The head of our robot figure sits on a steel post inside a thin plastic neck. I need the part between post and head.

Datum: the post's axis; y runs to the back. The post is a 20 x 20 x 2 mm steel tube, ending under this part. The head's centre line is at y = 12. Its base has three M5 threads on a 30 mm radius about that line, one straight behind and the others at 120 degrees. The neck's top, 2.4 mm of ABS, is clamped between this part and the head. A guide sleeve for the head's cables comes down through a 20 mm hole at y = 24. Screws go in from below.

The neck's inside leaves a 40 mm radius about the head's centre line. A child pulling the top of the head with 50 N, 224 mm up, makes 11 N m. Indoors, 100 a year.

Three screws have to clamp a thin plastic shell evenly, so the part is a stiff flat disc. It is S235 steel, laser cut, welded onto the post and powder coated with it.

The disc is centred on the head, not on the post, and has a 39 mm radius. That supports the ABS beyond the screws and stays 1 mm inside the neck. The screw holes are 5.5 mm. The 20 mm cable hole matches the one in the neck and leaves 4 mm of plate to the post's back wall. A 6 mm hole lies over the post's middle.

The rear screw has the longest lever. It stands 45 mm behind the front pair, so 11 N m puts about 250 N on it, 32 mm from the post's face. Even if only the post's 20 mm width carried that, the 6 mm plate would see 67 MPa, so it stays flat under the shell.

The model, in build123d:

```python
"""Neck plate. The origin lies 20 mm ahead of the post's axis, so the post stands at y = 20; z = 0 is the underside."""

import math
from build123d import *

CLEAR = {3: 3.4, 4: 4.5, 5: 5.5, 6: 6.6, 8: 9}  # clearance holes
HEAD_Y = 32
HEAD_SCREW_R = 30
NECK_HOLE = 20
NECK_HOLE_Y = 44
TUBE = 20
PLATE_T = 6
NECK_PLATE_R = 39


def around(radius, count, start=0):
    return [(radius * math.cos(math.radians(start + 360 * k / count)), radius * math.sin(math.radians(start + 360 * k / count))) for k in range(count)]


HEAD_SCREWS = [(x, HEAD_Y + y) for x, y in around(HEAD_SCREW_R, 3, 90)]
NECK_HOLES = [(CLEAR[5], HEAD_SCREWS), (NECK_HOLE, [(0, NECK_HOLE_Y)])]
outline = Pos(0, HEAD_Y) * Circle(NECK_PLATE_R)
thickness = PLATE_T
holes = [*NECK_HOLES, (6, [(0, TUBE)])]

with BuildPart() as plate:
    with BuildSketch():
        add(outline)
        for d, places in holes:
            with Locations(list(places)):
                Circle(d / 2, mode=Mode.SUBTRACT)
    extrude(amount=thickness)

result = plate.part
```
